Two cranks on each side of a mower's lifting deck must turn together, and this link joins them. Its ends screw into standard forks with an M10 thread 20 mm deep. The fork's threaded end is 60 mm from its pin, and the pins are 368 mm apart.

The deck hangs level only if that distance is right, so it must be adjustable at assembly and then locked with a 5 mm thin nut at each fork. In normal work the link is pulled with up to 780 N. If the deck strikes a stump while the lift is holding, allow 1.56 kN in pull or push. It is exposed to rain and clippings. Quantity: 3,000 a year.

With 16 mm of thread in each fork, the rod is 368 − 2 × (60 − 16) = 280 mm long. Four millimetres of fork thread remain at each end for shortening.

The load is small for M10. In pull, 1,560/58 mm² = 27 MPa at the thread. In push, I treat the whole pin distance as a bar of the thread's 8.2 mm core: π² × 210,000 × 218/368² = 3.3 kN before it buckles, twice the load. Plain S235 round bar of 10 mm is therefore enough, and the thread needs no turned-down ends.

The threads are 35 mm long. That covers the engagement and the lock nut, and leaves 14 mm for setting. The bar is fed straight and cut to length on the wire-bending machine, without a bend. Its ends get a 1 mm chamfer to start the forks, then it is threaded, zinc-plated and passivated. Blackening alone does not keep rust off in rain and wet clippings, and a rusted thread can no longer be set. The zinc is 5 to 8 µm thick and put on after threading; an M10 thread cut to 6g has room for it.

The model, in build123d:

```python
"""Tie rod."""

from build123d import *

FRONT_PIVOT, REAR_PIVOT = (305, 305), (-63, 305)
FORK_L = 60
TIE_D = 10  # M10, cut to 6g and then zinc plated
TIE_ENGAGED = 16
TIE_SPAN = FRONT_PIVOT[0] - REAR_PIVOT[0]
TIE_L = TIE_SPAN - 2 * (FORK_L - TIE_ENGAGED)


def profile(*corners):
    """A face through corners (x, y), or (x, y, radius) where they are round."""
    with BuildSketch() as face:
        Polygon(*[corner[:2] for corner in corners], align=None)
        for x, y, *radius in corners:
            if radius:
                fillet(face.vertices().sort_by_distance((x, y, 0))[0], radius[0])
    return face.sketch


def turned(*corners):
    """A body of revolution about z through corners (radius, z) or (radius, z, rounding)."""
    with BuildPart() as body:
        with BuildSketch(Plane.XZ):
            add(profile(*corners))
        revolve(axis=Axis.Z)
    return body.part


r, end = TIE_D / 2, TIE_L / 2

result = turned((0, -end), (r - 1, -end), (r, 1 - end), (r, end - 1), (r - 1, end), (0, end))
```
